This piece closes a pool cleaner's turbine from above and carries its lid. Datum: centre, floor z 0; x mirrored. The shaft lies on x at z 112.

Lower housing: flange top z 112, chamber radius 55.5, x 30.5. Lid housing: seat z 114.5; it hinges on 4 mm pins at y 66, z 119. Latch: 36 wide, 4 × 45 pin at y −65, z 119; its 7 mm spring stands at y −76.

Hub: ball radius 26, necks 14. Paddles rise at the rear, flanks sweeping cones of radius 26 at x 16 and 38 at x 27; they return in front edge-on, 4.6 thick, between two wipers with 3.4 studs at (13, −33.5) and (13, −47.5). Bearings: 28 × 8 from x 36, 21 × 5 from 100.5; gears of radius 15 between. 3.5 mm screws: (40, ±46), (99, ±26.5). Chassis: troughs under the shaft, top z 112, end at x 114. In each lie a coupling of radius 8.8 and two gearbox prongs, y ±10.8 to ±15.2, top z 112, notched 2.5 deep from x 109.5 to 112.1 for this piece's keys.

Loads: 52 N up at the hinge, 48 N at the latch, 8 N·m from the open lid. 100,000 yearly.

I make it one ABS moulding, so that chamber, bearings, hinge and latch share one datum. Pins from both sides of the tool form the hinge and latch holes.

A 2.5 mm plate lies on the lower housing. At the rear it is open for the rising water; in front only a slot of 9.4 mm lets the edge-on paddles back. Half cones beside the paddles stay 1 mm off their flanks and keep water from slipping past. Half-round arms clamp the bearings and cover the gears.

The lid's loads go into a 3 mm rim that stands up round the plate and ties hinge to latch. Pulls of about 50 N are easy for it. The open lid is harder: it stops on two ledges about 14 mm behind the hinge, so 8 N·m becomes some 285 N on each. The ledges therefore stand directly on the plate, against the rim. Each hinge pin pulls up as hard. Even if the rim bore that alone, it would be 285 / (3 × 4) = 24 MPa in its hole; ABS yields at about 40.

The model, in build123d:

```python
"""Middle housing."""

from math import atan2, copysign, cos, hypot, radians, sin, tan
from build123d import *

WALL = 2.5
DRAFT, RIB_DRAFT = 1, 0.6
SCREW_CLEAR = 3.9
SHAFT_Z = 112  # axis of the turbine and its drive shafts
HINGE_Y = 66
HINGE_Z = 119
HINGE_PIN_D = 4
HINGE_PIN_X = 34.6
LATCH_Y = -65
LATCH_Z = 119
LATCH_PIN_D = 4
BEARING = (12, 21, 5)
TURBINE_BEARING = (12, 28, 8)
LATCH_HALF = 18
TROUGH_R = 16.5
TROUGH_END = 114
HOUSING_POST, ARM_POST = (40, 46), (99, 26.5)  # for the turbine housings and their arms
HUB_R = 26
NECK_D = 14
NECK_END = 36
PADDLE_R = 54
PADDLE_ARC = 23
PADDLE_CORNER = 9
CHAMBER_R, CHAMBER_HALF = 55.5, 30.5
CHEEK_GAP, CHEEK_WALL, HUB_GAP = 1, 2.2, 0.6  # the cheeks close the chamber beside the paddles
SLOT = (-5.5, 3.9)  # the returning paddle passes edge-on between these
WIPER_Y = -40.5
WIPER_LIP = 3
WIPER_STUD = (10, 7)
WIPER_STUD_D = 3.4
JOINT_Z = SHAFT_Z + WALL
FRAME_X, FRAME_THICK, FRAME_TOP, FRAME_FRONT_TOP, FRAME_HOOP_R = 50.6, 3, 128, 121.5, 28  # the middle housing's rim carries hinge and latch
FRAME_EDGE = [(0, -83), (26, -81, 20), (FRAME_X, -56, 8)]
KNUCKLE_X = 41
LID_STOP = 16
LATCH_SPRING_Y = -76
LATCH_SPRING = dict(wire=0.6, outer=7, active_coils=8, free_length=28)
DRIVE_BEARING_X = 100.5
PRONG_Y = (10.8, 15.2)
PRONG_NOTCH = (109.5, 112.1)
TOP, SIDE, FRONT = Plane.XY, Plane.YZ, Plane.XZ  # heights on them run along +z, +x and -y


def outline(points, plane=TOP, at=0.0, grow=0.0):
    """A sketch through points (u, v) or (u, v, corner radius), grown outward by grow."""
    corners = [Vector(p[0], p[1], at) for p in points]
    hand = copysign(1, sum(a.X * b.Y - a.Y * b.X for a, b in zip(corners, corners[1:] + corners[:1])))
    marks = []
    for k, corner in enumerate(corners):
        into, out = (corner - corners[k - 1]).normalized(), (corners[(k + 1) % len(corners)] - corner).normalized()
        turn = atan2(into.cross(out).Z, into.dot(out))
        outward = Vector((into + out).Y, -(into + out).X).normalized() * hand
        corner += outward * (grow / cos(turn / 2))
        if len(points[k]) < 3 or abs(turn) < 1e-4:
            marks.append([corner])
            continue
        convex = copysign(1, turn * hand)
        radius = max(points[k][2] + grow * convex, 0.3)
        run = radius * tan(abs(turn) / 2)
        marks.append([corner - into * run, corner - outward * (convex * radius * (1 / cos(turn / 2) - 1)), corner + out * run])
    edges = []
    for mark, following in zip(marks, marks[1:] + marks[:1]):
        edges += [Edge.make_three_point_arc(*mark)] if len(mark) > 1 else []
        edges.append(Edge.make_line(mark[-1], following[0]))
    return plane * Face(Wire(edges))


def both(half):
    """A whole outline from its right half, whose ends lie on the middle line."""
    ends = [[p] if abs(p[1] - q[1]) > 1e-6 else [] for p, q in ((half[0], half[1]), (half[-1], half[-2]))]
    return ends[0] + half[1:-1] + ends[1] + [(-p[0], *p[1:]) for p in half[-2:0:-1]]


def box(u0, u1, v0, v1, radius=0):
    return [(u, v, radius) if radius else (u, v) for u, v in ((u0, v0), (u1, v0), (u1, v1), (u0, v1))]


def polar(radius, angle, centre=(0, 0)):
    return (centre[0] + radius * cos(radians(angle)), centre[1] + radius * sin(radians(angle)))


def prism(points, start, end, plane=TOP, draft=DRAFT, grow=0.0):
    """An outline extruded from start to end; it narrows on the way by draft."""
    foot = outline(points, plane, start, grow)
    with BuildPart() as feature:
        if draft:
            loft([foot, outline(points, plane, end, grow - abs(end - start) * tan(radians(draft)))], ruled=True)
        else:
            extrude(foot, amount=end - start, dir=plane.z_dir)
    return feature.solid()


def turned(points, centre=(0, 0), plane=TOP, grow=0.0):
    """An outline of (radius, height) revolved about the normal of plane."""
    with BuildPart() as feature:
        revolve(outline(points, FRONT, 0, grow), Axis.Z)
    return plane * Pos(*centre) * feature.solid()


def peg(diameter, start, end, centre=(0, 0), plane=TOP, draft=DRAFT):
    """A round boss or hole from start to end; it narrows on the way by draft."""
    return turned([(0, start), (diameter / 2, start), (diameter / 2 - abs(end - start) * tan(radians(draft)), end), (0, end)], centre, plane)


def rod(diameter, start, end, centre=(0, 0), plane=TOP):
    return peg(diameter, start, end, centre, plane, 0)


def brick(x0, x1, y0, y1, z0, z1):
    return prism(box(x0, x1, y0, y1), z0, z1, draft=0)


def ball(radius, height=0.0):
    return Pos(0, 0, height) * Rot(0, 90, 0) * Rot(0, 0, 135) * Solid.make_sphere(radius)


def cut(*tools):
    add(list(tools), mode=Mode.SUBTRACT)


def keep(tool):
    add(tool, mode=Mode.INTERSECT)


def common(first, *others):
    with BuildPart() as shared:
        add(first)
        for other in others:
            keep(other)
    return shared.part


def paired(shape, plane=SIDE):
    return [shape, shape.mirror(plane)]


def corners(x, y):
    return [(x, y), (x, -y), (-x, y), (-x, -y)]


def fan():
    """A paddle's outline, seen from the front, standing along z; the hub's ball is still to be cut from it."""
    x, z = polar(PADDLE_R, 90 - PADDLE_ARC)
    tip = polar(PADDLE_CORNER * 1.45, -PADDLE_ARC, (x, z))
    return [(0, 9), (*tip, PADDLE_CORNER), (0, PADDLE_R / cos(radians(PADDLE_ARC)), PADDLE_R), (-tip[0], tip[1], PADDLE_CORNER)]


def bearing_cradle(grow=0.0):
    """The room of a turbine bearing and its neck, as (radius, x)."""
    race, end = TURBINE_BEARING[1] / 2, NECK_END + TURBINE_BEARING[2]
    return [(0, CHAMBER_HALF - 2 + grow), (NECK_D / 2 + 0.7 + grow, CHAMBER_HALF - 2 + grow), (NECK_D / 2 + 0.7 + grow, NECK_END - 0.5 - grow * 0.7),
        (race + grow, NECK_END - 0.1 - grow * 0.7), (race + grow, end + 0.1 + grow * 0.7), (race - 2 + grow * 0.3, end + 0.2 + grow * 0.7)]


def arm(grow=0.0):
    """A half-round arm of the middle housing: over the turbine's bearing, the bevel gear, its bearing and the coupling."""
    race, start, end = BEARING[1] / 2, DRIVE_BEARING_X, DRIVE_BEARING_X + BEARING[2]
    if grow:
        rest = [(TURBINE_BEARING[1] / 2 + grow, 44.2), (TROUGH_R + grow, 45.5), (TROUGH_R + grow, start - 0.2), (race + grow, start + 1),
            (race + grow, TROUGH_END), (0, TROUGH_END)]
        return turned([*bearing_cradle(grow)[:4], *rest], (0, SHAFT_Z), SIDE)
    rest = [(TURBINE_BEARING[1] / 2 - 2, 46.4), (TROUGH_R, 47.6), (TROUGH_R, start - 2.4), (race - 1.3, start - 1.4), (race - 1.3, start - 0.2),
        (race, start - 0.1), (race, end + 0.1), (race - 0.8, end + 0.2), (race - 0.8, TROUGH_END + 1), (0, TROUGH_END + 1)]
    return turned([*bearing_cradle(), *rest], (0, SHAFT_Z), SIDE)


def cheek(depth=0.0):
    """The half cone that stands beside the paddles' flanks, as a solid, depth under its outside."""
    (_, root), (x, z, _) = fan()[:2]
    slope = (z - root) / x
    flank = [(root + slope * along - (CHEEK_GAP + depth) * hypot(1, slope), along) for along in (10, CHAMBER_HALF)]
    cone = turned([(0, 10), *flank, (0, CHAMBER_HALF)], (0, SHAFT_Z), SIDE)
    return common(cone, prism(box(0, CHAMBER_HALF - HUB_GAP - depth, -60, 60), SHAFT_Z - depth, 160, draft=RIB_DRAFT))


def frame_rim():
    """The rim round the middle housing: it runs from the latch over both arms to the hinge."""
    plan, foot, end = both([*FRAME_EDGE, (FRAME_X, 100), (0, 100)]), SHAFT_Z + 1, HINGE_Y + LID_STOP
    wall = prism(plan, foot, 145, draft=RIB_DRAFT, grow=-0.05).cut(prism(plan, foot - 1, 146, draft=-RIB_DRAFT, grow=-FRAME_THICK))
    crest = [(-90, foot), (end, foot), (end - 0.1, HINGE_Z), (HINGE_Y + 4, FRAME_TOP), (-50, FRAME_TOP), (-78, FRAME_FRONT_TOP),
        (-90, FRAME_FRONT_TOP)]
    return common(wall, prism(crest, -60, 60, SIDE, 0).fuse(rod(2 * FRAME_HOOP_R, -60, 60, (0, SHAFT_Z), SIDE)))


def pin_ways():
    """On the right: the hole of the hinge pin, and that of the latch pin, which is driven in through the rim."""
    hinge, latch = (HINGE_Y, HINGE_Z), (LATCH_Y, LATCH_Z)
    return [
        rod(HINGE_PIN_D, HINGE_PIN_X - 1, 140, hinge, SIDE).fuse(rod(8, FRAME_X, 140, hinge, SIDE)),
        rod(LATCH_PIN_D, LATCH_HALF - 1, 30, latch, SIDE).fuse(peg(LATCH_PIN_D + 1.6, FRAME_X, LATCH_HALF + 6, latch, SIDE, RIB_DRAFT),
            rod(8, FRAME_X, 140, latch, SIDE)),
    ]


wing, side, end, lug_x, foot = ARM_POST[1] + 4.5, TROUGH_R + 2, HINGE_Y + LID_STOP, HINGE_PIN_X + 0.2, SHAFT_Z + 1
deck = [*FRAME_EDGE, (FRAME_X, -22), (88, -22), (92, -wing, 2), (106, -wing, 2), (110, -side), (TROUGH_END, -side), (TROUGH_END, side),
    (110, side), (106, wing, 2), (92, wing, 2), (88, 22), (FRAME_X, 22), (FRAME_X, end), (lug_x - 0.5, end), (lug_x - 4, HINGE_Y, 8),
    (0, HINGE_Y)]
with BuildPart() as housing:
    add(prism(both(deck), SHAFT_Z, JOINT_Z))
    add(frame_rim())
    # the lip round the upper housing
    lip = common(peg(2 * (CHAMBER_R + 2 * WALL), foot, JOINT_Z + 3),
        prism(box(-CHAMBER_HALF - 2 * WALL, CHAMBER_HALF + 2 * WALL, -70, 70), foot, JOINT_Z + 3))
    room = common(rod(2 * (CHAMBER_R + WALL + 0.3), SHAFT_Z, 125),
        brick(-CHAMBER_HALF - WALL - 0.3, CHAMBER_HALF + WALL + 0.3, -70, 70, SHAFT_Z, 125))
    add(lip.cut(room, brick(-23, 23, -70, 70, 100, 125), brick(-50, 50, -38, 38, 100, 125)))
    add(paired(common(arm(WALL), brick(CHAMBER_HALF, 120, -30, 30, SHAFT_Z, 140))))
    # open at the rear, where the water rises between the cheeks; at the front only a slot
    cut(common(rod(2 * CHAMBER_R, 100, 120),
        brick(-CHAMBER_HALF, CHAMBER_HALF, -NECK_D / 2 - 1, 70, 100, 120).fuse(brick(*SLOT, -70, 0, 100, 120))))
    cut(common(rod(2 * HUB_R + 2.4, 100, 120), brick(SLOT[0] - 1, 1 - SLOT[0], -70, 0, 100, 120)))
    bridge = common(rod(NECK_D + 2 * WALL + 1.3, CHAMBER_HALF - 2, CHAMBER_HALF + 1, (0, SHAFT_Z), SIDE), brick(0, 40, -30, 30, SHAFT_Z, 140))
    add([one for part in (cheek(), bridge, brick(CHAMBER_HALF - 1.2, CHAMBER_HALF + 1, -39.6, 39.6, SHAFT_Z, JOINT_Z)) for one in paired(part)])
    cut(*paired(cheek(CHEEK_WALL)))
    cut(ball(HUB_R + HUB_GAP, SHAFT_Z), rod(NECK_D + 1.4, -CHAMBER_HALF, CHAMBER_HALF, (0, SHAFT_Z), SIDE))
    cut(*paired(arm()))
    # the inner lugs of the hinge, and the ledges on which the open lid stops
    lug = [(HINGE_Y - 13, foot), (end - 0.1, foot), (end - 0.2, HINGE_Z - 0.5), (HINGE_Y + 6, HINGE_Z + 5.5), (HINGE_Y - 6, HINGE_Z + 5.5)]
    add(paired(common(prism(lug, lug_x - 1, KNUCKLE_X, SIDE, 0), prism(box(lug_x, KNUCKLE_X - 0.3, 50, 90), foot, 130, draft=RIB_DRAFT))))
    add(paired(prism(box(KNUCKLE_X - 2, FRAME_X - 1, end - 3.5, end - 0.3), foot, HINGE_Z - 0.52)))
    # the lugs of the latch, tied to the rim
    inner, reach = LATCH_HALF + 0.4, 4.6
    lug = [(LATCH_Y - reach - 1, foot), (LATCH_Y + reach + 1, foot), (LATCH_Y + reach, LATCH_Z + reach, reach - 0.3),
        (LATCH_Y - reach, LATCH_Z + reach, reach - 0.3)]
    add(paired(common(prism(lug, inner - 1, inner + 5, SIDE, 0), prism(box(inner, inner + 4, LATCH_Y - 9, LATCH_Y + 9), SHAFT_Z, 126))))
    for tie in (box(inner + 0.8, inner + 3.2, FRAME_EDGE[1][1] + 1.5, LATCH_Y + 7.5),
            box(inner + 1.5, FRAME_X - 4.5, LATCH_Y + 5.4, LATCH_Y + 7.6)):
        add(paired(prism(tie, foot, FRAME_FRONT_TOP - 0.3, draft=RIB_DRAFT)))
    cut(*[one for way in pin_ways() for one in paired(way)])
    add(peg(LATCH_SPRING["outer"] - 1.8, foot, JOINT_Z + 5, (0, LATCH_SPRING_Y), draft=6))
    # keys that lock the gearboxes' prongs
    key = prism(box(PRONG_NOTCH[0] + 0.2, PRONG_NOTCH[1] - 0.2, PRONG_Y[0] + 0.6, PRONG_Y[1] - 0.2), foot, SHAFT_Z - WALL + 0.2)
    add([one for half in paired(key) for one in paired(half, FRONT)])
    cut(*[rod(SCREW_CLEAR, 100, 120, spot) for spot in corners(*HOUSING_POST) + corners(*ARM_POST)])
    cut(*[rod(WIPER_STUD_D, 100, 120, (x, WIPER_Y + y)) for x, y in corners(WIPER_LIP + WIPER_STUD[0], WIPER_STUD[1])])

result = housing.part
```
